Line the bay in which a floor robot parks, 353 mm across and 105 high. Datum: floor, middle of the station's face; y runs back. The robot's centre stops at y 35.

The liner stands on a floor 13.5 high at y 35, rising 2.5° to the rear, under a deck at z 141. Front jambs end at x ±181, y 52. At the rear it takes, at (x, z):
- dust port, 27 square, (−23.5, 60.6); the duct fits a 32 square snout ending at y 234, and a rubber seal toward the robot fits another in the bay, ending at y 216.5
- wash nozzles, 8 across, 30 long, (±35, 33), tips at y 202, under the robot's tail
- refill nozzle, 41 long, (108, 87), tip at y 157
- contacts, (±47, 115), seat at y 229
- beacon window, 66 × 50, (0, 108)
- 100 W air heater, (−88, 33), face at y 228
- base lugs, (±135, 32), y 182

Guide rollers of 13.6 stand at x ±179.5, y 62, z 63 to 84. Expect spray and children's fingers. 200,000 a year.

The robot needs a smooth wall round its tail, so the bay is a 181 mm radius about y 44. That leaves at least 4.5 mm on each side and 13 behind. A heater and live contacts sit on this wall, so I mould it in flame-retardant ABS, 3 mm thick.

All the connections point backward, so the mould opens that way too. Every tube and boss lies along y with draft, and the roof falls 0.6° to the rear to release the core. The front stays open, with notches in the side walls for the guide rollers.

The refill nozzle must reach well into the bay. A hood carries it, hollow from behind so that there is no thick lump to sink.

The heater blows through nine slots, 3.6 wide, 12 high and, as the wall curves, 16 to 39 deep. A finger can't enter, and spray has a long way to go. Drafted from behind, their floors would fall 0.6° toward the heater, 0.4 mm in the deepest, and water that gets in would run to it. So the mould's front half forms them: they have their full size at the bay and narrow to the rear, to 2.7 by 11.1 in the deepest, and they drain into the bay. The dust port grows into a 32 mm square snout for the duct, and into a short one in the bay for the seal, which still clears the robot by 5 mm.

The model, in build123d:

```python
"""Bay liner."""

from math import radians, tan
from build123d import *

SIDES = (1, -1)  # the robot's left and right
DRAFT = 0.6
SMALL, MEDIUM, LARGE = 2.2, 2.9, 3.5  # thread-forming screws
PILOT = {SMALL: 1.75, MEDIUM: 2.3, LARGE: 2.8}
SIDE_R = 175
PORT_AT = (-23.5, 36.5)
PORT = 27
PLATE_AT = (47, 65)
REFILL_AT = (108, 66)
REFILL_SEAT = 128.5
FRAME_WALL = 3
BAY_TOP = 137
BAY_R = 181
BAY_Y = 44
LINER_FRONT = 52
RECESS = 6
DOCK_Y, DOCK_Z, DOCK_TILT, RAMP_SLOPE = 35, 13.5, 3.5, 2.5
BEACON, BEACON_Z = (66, 50), 108
GUIDE_AT, GUIDE_Z, GUIDE_D = (179.5, 62), (63, 84), 13.6
LINER_SCREWS = [(135, 32)]
LINER_BOSS_Y = 182
FLOOR_Z = 141
SNOUT_END = 234
DRYER_AT = (-88, 33)
DRYER_Y = 228
WASH_NOZZLE = (35, 33)
NOZZLE_LENGTH = 30
REFILL_LENGTH = 41
CONTACT_Y = 229
CONTACT_SCREW_Z = 115
CONTACT_WIDTH = 8
WORKPLANES = {"z": (Plane.XY, 1), "y": (Plane.XZ, -1), "x": (Plane.YZ, 1)}  # sketches read (x, y), (x, z) and (y, z)


def both(*points):
    """Each point and its mirror image across the middle."""
    return [(side * x, *rest) for x, *rest in points for side in SIDES]


def discs(d, *points):
    with BuildSketch() as sketch:
        with Locations(*(points or [(0, 0)])):
            Circle(d / 2)
    return sketch.sketch


def rects(width, height, *points, r=0, turn=0):
    with BuildSketch() as sketch:
        with Locations(*(points or [(0, 0)])):
            RectangleRounded(width, height, r, rotation=turn) if r else Rectangle(width, height, rotation=turn)
    return sketch.sketch


def rect(x0, x1, y0, y1, r=0):
    return rects(abs(x1 - x0), abs(y1 - y0), ((x0 + x1) / 2, (y0 + y1) / 2), r=r)


def outline(*corners):
    """A polygon; a corner's third number is its radius."""
    points = [corner[:2] for corner in corners]
    clockwise = sum(a[0] * b[1] - a[1] * b[0] for a, b in zip(points, points[1:] + points[:1])) < 0
    with BuildSketch() as sketch:
        Polygon(*(points[::-1] if clockwise else points), align=None)
        for x, y, radius in (corner for corner in corners if len(corner) > 2):
            fillet(sketch.vertices().sort_by_distance((x, y, 0))[0], radius)
    return sketch.sketch


def symmetric(*corners):
    """A polygon from the corners of its right half."""
    return outline(*corners, *[(-x, *rest) for x, *rest in corners[::-1]])


def prism(sketch, start, end, draft=DRAFT, along="z"):
    """Solids from a sketch: true to size at start, and narrowing toward end by the draft."""
    plane, way = WORKPLANES[along]
    solids = []
    for face in (face for one in (sketch if isinstance(sketch, list) else [sketch]) for face in one.faces()):
        neutral = Plane((0, 0, way * start), z_dir=(0, 0, way * (end - start)))
        solid = Solid.extrude(face.moved(Location((0, 0, way * start))), (0, 0, way * (end - start)))
        if draft:
            solid = solid.draft([side for side in solid.faces() if abs(side.normal_at().Z) < 0.5], neutral, draft)
        solids.append(solid.moved(plane.location))
    return solids


def pad(sketch, start, end, draft=DRAFT, along="z"):
    add(prism(sketch, start, end, draft, along))


def pocket(sketch, start, end, draft=DRAFT, along="z"):
    add(prism(sketch, start, end, draft, along), mode=Mode.SUBTRACT)


def trim(sketch, start, end, draft=0, along="z"):
    add(prism(sketch, start, end, draft, along), mode=Mode.INTERSECT)


def holes(d, points, start, end, along="z"):
    pocket(discs(d, *points), start, end, 0, along)


def spot(place, *point):
    return tuple((place * Location(point)).position)


ROBOT = Location((0, DOCK_Y, DOCK_Z), (DOCK_TILT, 0, 0))


def floor_height(y):
    """The slope on which the wheels run."""
    return DOCK_Z + (y - DOCK_Y) * tan(radians(RAMP_SLOPE))


def bay_plan(radius):
    return discs(2 * radius, (0, BAY_Y))


def liner_profile(inset, below=0):
    """Seen from the side: the roof falls toward the back, and the foot stands on the base's slope."""
    roof = lambda y: BAY_TOP + 0.2 + FRAME_WALL - inset - (y - LINER_FRONT) * tan(radians(DRAFT))
    return outline((0, floor_height(0) - below), (300, floor_height(300) - below), (300, roof(300)), (0, roof(0)))


STATION_PORT = spot(ROBOT, PORT_AT[0], SIDE_R, PORT_AT[1])[::2]
REFILL_TIP = spot(ROBOT, REFILL_AT[0], REFILL_SEAT - 2, REFILL_AT[1])  # it enters the robot's refill valve
WASH_TIPS = both((WASH_NOZZLE[0], 202, WASH_NOZZLE[1]))
DRYER_SCREWS = [(DRYER_AT[0] + side * 18, DRYER_AT[1] + 19) for side in SIDES]


def guide_notches():
    return prism([rect(side * 170, side * 190, 0, GUIDE_Z[1] + 5) for side in SIDES], LINER_FRONT, GUIDE_AT[1] + GUIDE_D / 2 + 1, DRAFT, "y")


outside = BAY_R + FRAME_WALL
hood = lambda inset: outline((86 + 1.5 * inset, 70 + inset), (134 - inset, 70 + inset), (128 - inset, 101 - inset / 2),
                             (119 - inset / 2, 109 - inset, 3), (92 + inset, 109 - inset, 3))
with BuildPart() as liner:
    pad(bay_plan(outside) & rect(-200, 200, LINER_FRONT, 300), 0, FLOOR_Z, 0)
    pad(symmetric((outside - 0.5, RECESS + 3.5, 41), (outside - 0.5, LINER_FRONT + 1)), BAY_TOP - 1, FLOOR_Z, 0)
    trim(liner_profile(0), -200, 200, along="x")
    # Tubes and bosses behind the wall
    behind = prism([rects(PORT + 5, PORT + 5, STATION_PORT, r=4)], SNOUT_END, 200, -DRAFT, "y") + prism(rects(50, 16, DRYER_AT, r=3), DRYER_Y, 160, -DRAFT, "y")
    behind += prism(discs(12, *both(WASH_NOZZLE)), WASH_TIPS[0][1] + NOZZLE_LENGTH - 2, 210, -DRAFT, "y") + prism(discs(7, *both(*LINER_SCREWS)),
                                                                                                                LINER_BOSS_Y, 150, -DRAFT, "y")
    behind += prism(discs(6.2, *DRYER_SCREWS), DRYER_Y, 170, -DRAFT, "y") + prism(discs(8, *both((PLATE_AT[0], CONTACT_SCREW_Z))), CONTACT_Y, 210, -DRAFT, "y")
    add(behind)
    add(prism(bay_plan(BAY_R) + rect(-200, 200, 0, LINER_FRONT), 0, FLOOR_Z, 0)[0] & prism(liner_profile(FRAME_WALL, 1), -200, 200, 0, "x")[0], mode=Mode.SUBTRACT)
    # The refill nozzle's hood, hollow from behind
    add(prism(hood(0), 215, 140, 1, "y")[0] & prism(bay_plan(BAY_R + 1) - bay_plan(BAY_R - 5), 0, FLOOR_Z, 0)[0])
    add(prism(hood(2.2), 215, 140, 1, "y")[0] - prism(bay_plan(BAY_R - 2.8), 0, FLOOR_Z, 0)[0], mode=Mode.SUBTRACT)
    add(prism(discs(12, REFILL_TIP[::2]), REFILL_TIP[1] + REFILL_LENGTH - 2, 170, -DRAFT, "y")[0] - prism(bay_plan(BAY_R - 4), 0, FLOOR_Z, 0)[0])
    add(prism(rects(PORT + 5, PORT + 5, STATION_PORT, r=4), 226, 216.5, DRAFT, "y")[0] & prism(bay_plan(BAY_R + 1), 0, FLOOR_Z, 0)[0])
    pocket(rects(PORT + 0.4, PORT + 0.4, STATION_PORT, r=1.7), SNOUT_END, 222, DRAFT, "y")
    pocket(rects(PORT + 0.15, PORT + 0.15, STATION_PORT, r=1.6), 222, 210, -DRAFT, "y")
    for x in [DRYER_AT[0] + 5.2 * k for k in range(-4, 5)]:  # deep slots keep fingers from the air heater, and narrow toward it, so that they drain into the bay
        pocket(rects(3.6, 12, (x, DRYER_AT[1]), r=1.4), BAY_Y + (BAY_R ** 2 - x ** 2) ** 0.5 - 2, DRYER_Y, DRAFT, "y")
    for (x, y, z), length in zip((REFILL_TIP, *WASH_TIPS), (REFILL_LENGTH, NOZZLE_LENGTH, NOZZLE_LENGTH)):
        pocket(discs(8, (x, z)), y + length - 2, y, DRAFT, "y")
    pocket([rects(*BEACON, (0, BEACON_Z), r=1), rects(CONTACT_WIDTH + 1.5, 15, *both((PLATE_AT[0], 98.5)), r=1)], 200, 232, 0, "y")
    add([solid & prism(bay_plan(BAY_R + 0.8), 0, FLOOR_Z, 0)[0] for solid in prism(rects(22, 26, *both((PLATE_AT[0], 94)), r=1), 200, 232, 0, "y")], mode=Mode.SUBTRACT)
    holes(PILOT[LARGE], both(*LINER_SCREWS), LINER_BOSS_Y, LINER_BOSS_Y - 12, "y")
    holes(PILOT[MEDIUM], DRYER_SCREWS, DRYER_Y, DRYER_Y - 9, "y")
    holes(PILOT[SMALL], both((PLATE_AT[0], CONTACT_SCREW_Z)), CONTACT_Y, CONTACT_Y - 7.5, "y")
    add(guide_notches(), mode=Mode.SUBTRACT)

result = liner.part
```
